The back of a robot's tower, 305 mm wide and from 362 to 1,710 mm above the floor, must be closed by something that one technician removes alone. The opening is 257 mm wide between two flat edges, which carry M4 threads at x ±138 mm, at heights 386, 711, 1,036, 1,361 and 1,686. A fan of 76 mm bore, its face 7 mm inside the closure, draws air through it at height 1,430, with a filter on four M4 at 71.5 square. A bow handle has M4 threads 96 mm apart at height 1,200. Two safety switches at height 1,112 are pressed by its inner face, and it needs an M5 earth point. Indoor use, 200 a year.

One person has to hold it and work the screws, so weight and hanging matter most. In 2 mm aluminium 5052 it weighs about 2.1 kg; steel would be near 6. It is laser-cut, folded once and powder-coated, with the earth point masked.

It hangs on the two top screws, which are only slackened. Their 9 mm keyholes pass the screw heads, and the panel then drops 9 mm onto 5 mm slots. A 16 mm lip along the bottom, 255 mm wide, enters the 257 mm opening and centres the panel.

The sheet is 297 mm wide, so it covers both edges and stays inside the tower's outline. Ten screws hold it flat, so the inner face keeps the safety switches pressed. Slots cut in a round field of the fan's bore let air in and keep fingers out. Press nuts take the filter from outside, and the handle is screwed on from within.

CAD program (build123d, mm):

```python
"""Service panel."""

import math
from build123d import *

DECK_TOP = 359
SHEET = 2
BAY_Y = 148
FLANGE = 24
BULKHEAD_Y = BAY_Y + SHEET
WAY_Z = 320
FAN_HOLES = 71.5
FAN_BORE = 76.4
FOOT = (344, 250, 3)
TOWER_W, TOWER_D, TOWER_TOP = 305, 178, 1710
TOWER_Z = DECK_TOP + FOOT[2]
FACE_Y = -TOWER_D / 2
LAMP_Z = 1430
LAMP_DEPTH = 30
HOOD_HALF = 56
CASE_HALF = HOOD_HALF + SHEET
BOND_Z = 1495
PANEL_SCREW_X, PANEL_SCREW_ZS = 138, range(386, 1700, 325)
KEYHOLE_D = 9
KEYHOLE_DROP = 9
HANDLE_Z = 1200
HANDLE_HOLES = 96
CLEAR = {2.5: 2.9, 3: 3.4, 4: 4.5, 5: 5.5, 6: 6.6}  # ISO 273, medium
PRESS_NUT = {3: (4.2, 6.3, 1.5), 4: (5.4, 7.9, 2), 5: (6.4, 8.7, 2), 6: (8.7, 11, 4)}  # hole, body, height
SIDES = (1, -1)
HANGING = (Align.CENTER, Align.CENTER, Align.MAX)
DOWN, FORWARD = Rot(180, 0, 0), Rot(90, 0, 0)  # where z points; on upright faces y points up
LEFT, BACK, RIGHT = (Rot(Z=turn) * FORWARD for turn in (90, 180, 270))


def pattern(place, wide, high=0, z=0):
    """Two or four places about a place."""
    return [place * Pos(x, y, z) for x in sorted({-wide / 2, wide / 2}) for y in sorted({-high / 2, high / 2})]


def pierce(places, d, reach=9):
    """Holes through the piece that is being built."""
    with Locations(*places):
        Cylinder(d / 2, 2 * reach, mode=Mode.SUBTRACT)


def folded(*corners, t=SHEET):
    """The section of a bent sheet: the corners lie on one face, and the metal is to their left."""
    near = [Vector(c) for c in corners]
    ways = [(b - a).normalized() for a, b in zip(near, near[1:])]
    lefts = [Vector(-w.Y, w.X) for w in ways]
    far = [c + (p + q) * (t / (1 + p.dot(q))) for c, p, q in zip(near, lefts[:1] + lefts, lefts + lefts[-1:])]
    with BuildSketch() as section:
        Polygon(*[(p.X, p.Y) for p in near + far[::-1]], align=None)
        for a, b, before, after in zip(near[1:], far[1:], ways, ways[1:]):
            for corner, radius in zip((a, b), (2 * t, t) if before.cross(after).Z > 0 else (t, 2 * t)):
                fillet(section.vertices().sort_by_distance(corner)[0], radius)
    return section.sketch


def fan_grille():
    with BuildSketch() as grille:
        for y in range(-32, 33, 8):
            with Locations((0, y)):
                SlotOverall(round(2 * math.sqrt((FAN_BORE / 2) ** 2 - y * y)) - 2, 5.5)
    return grille.sketch


EARTH_STUDS = [("Rear bulkhead-1", Pos(0, BULKHEAD_Y, WAY_Z) * BACK), *[("Foot plate-1", Pos(x, 64, TOWER_Z)) for x in (86, -62, 118)],
               ("Service panel-1", Pos(10, -FACE_Y - SHEET, TOWER_Z + 90) * FORWARD), ("Lamp case-1", Pos(CASE_HALF, FACE_Y + SHEET + LAMP_DEPTH / 2, BOND_Z) * LEFT)]
FILTER = Pos(0, -FACE_Y, LAMP_Z) * BACK
HANDLE = Pos(0, -FACE_Y, HANDLE_Z) * BACK
SERVICE_SCREWS = [Pos(side * PANEL_SCREW_X, -FACE_Y, z) * BACK for side in SIDES for z in PANEL_SCREW_ZS]
FILTER_SCREWS = pattern(FILTER, FAN_HOLES, FAN_HOLES, 3)
HANDLE_SCREWS = pattern(HANDLE * DOWN, HANDLE_HOLES, 0, SHEET)


def earth_studs(host):
    return [place for copy, place in EARTH_STUDS if copy == host]


low, back = TOWER_Z + 5, -FACE_Y
with BuildPart() as panel:
    extrude(Plane.YZ * folded((back - 16, low), (back, low), (back, TOWER_TOP)), amount=TOWER_W / 2 - FLANGE - 1, both=True)  # its lip finds the opening
    with Locations((0, back - SHEET / 2, TOWER_TOP)):
        Box(TOWER_W - 4 * SHEET, SHEET, TOWER_TOP - low - 6, align=HANGING)
    fillet(panel.edges().filter_by(Axis.Y).group_by(Axis.X)[0] + panel.edges().filter_by(Axis.Y).group_by(Axis.X)[-1], 2)
    extrude(FILTER * fan_grille(), amount=-SHEET, mode=Mode.SUBTRACT)
    pierce(FILTER_SCREWS, PRESS_NUT[4][0])
    pierce(HANDLE_SCREWS, CLEAR[4])
    pierce(SERVICE_SCREWS, CLEAR[4] + 0.5)
    with BuildSketch(Plane.XZ.offset(-back)), Locations((0, PANEL_SCREW_ZS[-1] - KEYHOLE_DROP)), GridLocations(2 * PANEL_SCREW_X, 0, 2, 1):
        Circle(KEYHOLE_D / 2)  # it hangs on its two top screws, which are only slackened
        Rectangle(CLEAR[4] + 0.5, KEYHOLE_DROP, align=(Align.CENTER, Align.MIN))
    extrude(amount=SHEET, mode=Mode.SUBTRACT)
    pierce(earth_studs("Service panel-1"), 5)

result = panel.part
```
